This part takes the power of a toy's clockwork to two leg cranks and to a speed governor. Datum: its axis and the middle plane between the motor plates; X to the left.

- Plates: inner faces at X ±5.0, 0.46 mm thick, with 1.85 mm bearings.
- It is driven 8 times as fast as a 64-tooth gear: module 0.3, 20°, profile shift −0.3, centre distance 10.75 mm, from X −2.10 to −1.34. That gear's teeth are thinned by 0.1 mm for backlash.
- The mainspring lies beside that gear, from X −1.14 to the left. Run down, its outer coil comes within 1.1 mm of this part's axis. It can shift 0.15 mm to the right with its arbor.
- It carries a brass gear with a 2.36 mm bore, from X −3.50 to −3.04.
- A moulded crank is pressed on each end after the plates are closed. Its bore is 1.56 mm with one flat, 0.48 mm from the axis, and runs from X ±5.61 to ±8.80. The two flats must face the same way, within 5°.
- Torque: up to 8.8 N mm.
- Oiled, about two turns a second.
- 50,000 a year.

A ratio of 8 from 64 teeth leaves 8 teeth, too few for a separate bored pinion on a useful shaft. So the teeth are hobbed into the shaft itself, headed from C10C steel wire. They are shifted outward by 0.3 module, which lessens the undercut and matches the gear's shift. Their root is 1.83 mm across, just above the 1.8 mm shaft that runs in the bearings. The pinion is 1.50 mm long and ends 0.20 mm short of the driving gear's left face. At 1.85 mm it would mesh over that gear's whole width, but stop only 0.05 mm short of the mainspring: the shaft has 0.15 mm of end play and the spring can shift 0.15 mm towards it, so the teeth could run 0.25 mm into the outer coil. The shorter pinion stays 0.10 mm clear of the coil even then; 0.56 mm of the driving gear's width still meshes.

Beside it is a knurled seat, 2.4 mm across and 0.46 mm long. The hob runs out through this seat and leaves eight grooves, up to 0.29 mm deep, which are not drawn; the lands between them hold the gear. The brass gear is pressed on against the pinion's end, and the seat's rim is staked over it.

The ends must pass the 1.85 mm bearings before the cranks go on, and a knurl stands proud of its shaft. They are therefore stepped down to 1.6 mm. Each has one flat, 0.3 mm deep, on the same side, which sets the cranks' angle and carries the torque. The cranks stop on the shaft's ends. Zinc keeps off rust.

CAD program (FreeCAD, mm):

```python
"""Crankshaft. One flat on each end sets the cranks half a turn apart; a knurl keeps them on, and their bores bottom on its ends. It is drawn along Z, which is the brief's X."""

from math import acos, cos, pi, radians, sin, tan
import FreeCAD as App
import Part
from FreeCAD import Vector

PLATE = 0.46
LEAD = 0.2  # chamfer on the ends of shafts
INSIDE = 5  # half the room between the plates
OUTSIDE = INSIDE + PLATE
MODULE = 0.3
SHIFT = 0.3
PINION = 8
SHAFT_D = 1.8
WHEEL_SEAT = 2.4
CRANK_GEAR_X = -3.5
SHAFT_END = 8.8
SHAFT_FLAT = 0.3
CRANK_SEAT = 1.6  # the crankshaft's ends, whose knurl passes through its bearings


def polar_point(radius, angle):
    return Vector(radius * cos(angle), radius * sin(angle), 0)


def teeth(count, shift):
    """An involute wheel with a tooth on +X."""
    pitch = MODULE * count / 2
    base, root, tip = pitch * cos(radians(20)), pitch + MODULE * (shift - 1.25), pitch + MODULE * (shift + 1)
    involute = lambda r: tan(a := acos(min(base / r, 1))) - a
    thick = MODULE * (pi / 2 + 2 * shift * tan(radians(20)))
    half = lambda r: thick / 2 / pitch + involute(pitch) - involute(r)
    radii = (root, (max(root, base) + tip) / 2, tip)
    edges = []
    for k in range(count):
        at = 2 * pi * k / count
        rise, fall = ([polar_point(r, at + way * half(r)) for r in radii] for way in (-1, 1))
        following = polar_point(root, at + 2 * pi / count - half(root))
        edges += [
            Part.Arc(rise[0], rise[1], rise[2]).toShape(),
            Part.LineSegment(rise[2], fall[2]).toShape(),
            Part.Arc(fall[2], fall[1], fall[0]).toShape(),
            Part.LineSegment(fall[0], following).toShape(),
        ]
    return Part.Face(Part.Wire(edges))


def pinion(start, length):
    return teeth(PINION, SHIFT).extrude(Vector(0, 0, length)).translated(Vector(0, 0, start))


CRANK_PINION = (CRANK_GEAR_X + PLATE, 1.5)  # it stays clear of the mainspring when both shift
CRANK_START = OUTSIDE + 0.15


def wheel_seat(x, spread=0.6, height=0.3):
    """The knurled seat beside a pinion; its end is staked over the wheel."""
    shoulder = Part.makeCylinder((WHEEL_SEAT + spread) / 2, height, Vector(0, 0, x - height))
    return shoulder.fuse(Part.makeCylinder(WHEEL_SEAT / 2, PLATE, Vector(0, 0, x)))


def crankshaft_plain():
    flat = Part.makeBox(
        CRANK_SEAT,
        2 * CRANK_SEAT,
        2 * SHAFT_END + 1,
        Vector(CRANK_SEAT / 2 - SHAFT_FLAT, -CRANK_SEAT, -SHAFT_END - 0.5),
    )
    ends = Part.makeCylinder(CRANK_SEAT / 2, 2 * SHAFT_END, Vector(0, 0, -SHAFT_END))
    rims = [edge for edge in ends.Edges if isinstance(edge.Curve, Part.Circle)]
    ends = ends.makeChamfer(LEAD, rims).cut(flat)
    return ends.fuse(Part.makeCylinder(SHAFT_D / 2, 2 * CRANK_START, Vector(0, 0, -CRANK_START)))


result = crankshaft_plain().fuse(wheel_seat(CRANK_GEAR_X)).fuse(pinion(*CRANK_PINION)).removeSplitter()
Part.show(result)
```
